The right-hand pump of a twin-jet rescue float needs its impeller. The left pump turns the other way.

- Datum: the motor's end face, z = 0, forward positive. The impeller bears on it.
- The motor's turning bell, 54 mm across, lies ahead of the face. Pumped water must reach its windings through holes in the face, and drain out again.
- Shaft: 8 mm, pointing astern, M8 from z -12 to -27.5 for a washer and locknut 10.8 mm long together.
- Drive: a 3 mm cross pin, 12 mm long, centred at z -3. The left motor's pin is 14 mm, and this impeller must not seat on it.
- Bore round the blades: radius 51.7 or more. A fixed shroud begins at z 26.5.
- It turns anticlockwise seen from ahead and moves 12 l/s astern at 3,750 rpm, with 1.6 N m peak and a design load of 98 N along the shaft. It also runs astern.
- Sea water and sand. 2,000 a year.

Moving 12 l/s at 62.5 turns a second sets the pitch. Three blades of 60 mm pitch between radius 30 and 50.8 sweep 5,280 mm² x 3.75 m/s = 20 l/s, which leaves 40% for slip and leakage. The tips clear the bore by about 1 mm.

The hub is a cup that goes over the bell with 0.3 mm to spare, so the blades sit round the motor and the pump stays short. Three 3.5 mm holes in its end let the windings' water through and drain the cup.

Torque goes through the pin. Each end stands 2 mm out of the shaft and pushes with about 160 N, or 27 MPa on the pocket, which glass-filled nylon takes. The pocket is 12.6 mm long, too short for a 14 mm pin. The boss is 15 mm long and leaves thread for the whole locknut, which holds when the thrust reverses.

Moulding suits the twisted blades. The tool parts along their middle surfaces, joined by ramps.

CAD program (build123d, mm):

```python
"""Right impeller."""

from math import radians, tan
from build123d import *

UP = (Align.CENTER, Align.CENTER, Align.MIN)
DRAFT = 0.6  # degrees, injection mouldings
LEAN = tan(radians(DRAFT))
LEAD_IN = 0.5
MOTOR_L = 46
SHAFT_D = 8
PIN_D, PIN_L, LEFT_PIN_L, PIN_DROP = 3, 12, 14, 49  # the right impeller does not go over the left pin
IMPELLER_R, BLADES, BLADE_PITCH, BLADE_SPAN, BLADE_Z = 50.8, 3, 60, 100, 10
BLADE_ROOT, BLADE_TIP, BLADE_EDGE = 3.8, 2.2, 1.1
CUP_R, CUP_BORE, CUP_H, CUP_DRAFT = 30, 27.3, 25, 1.2
BOSS_L, BOSS_R, CUP_TAIL_R = 15, 8.8, 16
FLUSH_R, FLUSH_D = 12, 3.5


def turned(*points):
    """A body of revolution about z, from (radius, z) points."""
    with BuildPart() as body:
        with BuildSketch(Plane.XZ):
            with BuildLine():
                Polyline(*points, close=True)
            make_face()
        revolve(axis=Axis.Z)
    return body.part


BLADE_STATIONS = [BLADE_SPAN * (k / 6 - 0.5) for k in range(7)]  # degrees round the hub


def blade_height(angle):
    return BLADE_Z + BLADE_PITCH * angle / 360


def blade():
    """A right-handed blade about +x, thin at its edges and swept back at its tip."""
    with BuildPart() as wing:
        for angle in BLADE_STATIONS:
            full = 1 - (2 * angle / BLADE_SPAN) ** 2
            root, tip = ((BLADE_EDGE + (t - BLADE_EDGE) * full) / 2 for t in (BLADE_ROOT, BLADE_TIP))
            with BuildSketch(Plane.XZ.rotated((0, 0, angle))):
                with Locations((0, blade_height(angle))):
                    Polygon((CUP_R - 1.5, -root), (IMPELLER_R + 1, -tip), (IMPELLER_R + 1, tip), (CUP_R - 1.5, root), align=None)
        loft()
        with BuildSketch():
            with BuildLine():
                rim = CenterArc((0, 0), IMPELLER_R, 1 - BLADE_SPAN / 2, BLADE_SPAN - 6)
                Polyline(rim @ 0, (0, 0), Vector(CUP_R, 0).rotate(Axis.Z, BLADE_SPAN / 2 - 1), rim @ 1)
            make_face()
            fillet(vertices().sort_by(Axis.Y)[-1], 16)
            fillet(vertices().sort_by(Axis.Y)[0], 4)
        extrude(amount=CUP_H, mode=Mode.INTERSECT)
    return wing.part


def above_blades():
    """All that lies ahead of the blades' middle surfaces, which ramps join from blade to blade."""
    pitch, edge = 360 / BLADES, BLADE_SPAN / 2
    high, low = blade_height(edge), blade_height(-edge)
    ramp = [(edge + (pitch - BLADE_SPAN) * k / 4, high + (low - high) * k / 4) for k in range(5)]
    sectors = []
    for stations in ([(angle, blade_height(angle)) for angle in BLADE_STATIONS], ramp):
        with BuildPart() as sector:
            for angle, z in stations:
                with BuildSketch(Plane.XZ.rotated((0, 0, angle))):
                    with Locations((CUP_R - 2, z)):
                        Rectangle(2 * IMPELLER_R, 4 * CUP_H, align=Align.MIN)
            loft()
        sectors += [Rot(0, 0, k * pitch) * sector.part for k in range(BLADES)]
    return sectors[0].fuse(*sectors[1:])


left = False

bore, slot, flare = SHAFT_D / 2 + 0.04, PIN_DROP - MOTOR_L + PIN_D / 2 + 0.3, CUP_H * tan(radians(CUP_DRAFT))
with BuildPart() as impeller:
    add(turned((bore, -BOSS_L), (CUP_TAIL_R, -BOSS_L), (CUP_R, -1), (CUP_R + flare, CUP_H), (CUP_BORE + CUP_H * LEAN + LEAD_IN, CUP_H), (CUP_BORE + CUP_H * LEAN, CUP_H - 1),
               (CUP_BORE, 0), (CUP_TAIL_R - 1, 3 - BOSS_L), (BOSS_R + 0.2, 3 - BOSS_L), (BOSS_R, 0), (bore + LEAD_IN, 0), (bore + 0.14, -1)))
    # ahead of the blades the cup is drafted the other way
    add(above_blades() - turned((0, 0), (CUP_R - 0.1, 0), (CUP_R - 0.1 - 5 * flare, 5 * CUP_H), (0, 5 * CUP_H)), mode=Mode.SUBTRACT)
    with BuildSketch():  # pocket that shuts the drive pin in
        Rectangle((LEFT_PIN_L if left else PIN_L) + 0.6, PIN_D + 0.3)
    extrude(amount=-slot, taper=DRAFT, mode=Mode.SUBTRACT)
    with Locations((0, 0, -BOSS_L)), PolarLocations(FLUSH_R, BLADES, 180 / BLADES):  # pumped water flows back through the windings; the cup drains
        Cylinder(FLUSH_D / 2, 3, align=UP, mode=Mode.SUBTRACT)
    with PolarLocations(0, BLADES):
        add(blade())
    if left:
        mirror(about=Plane.XZ, mode=Mode.REPLACE)

result = impeller.part
```
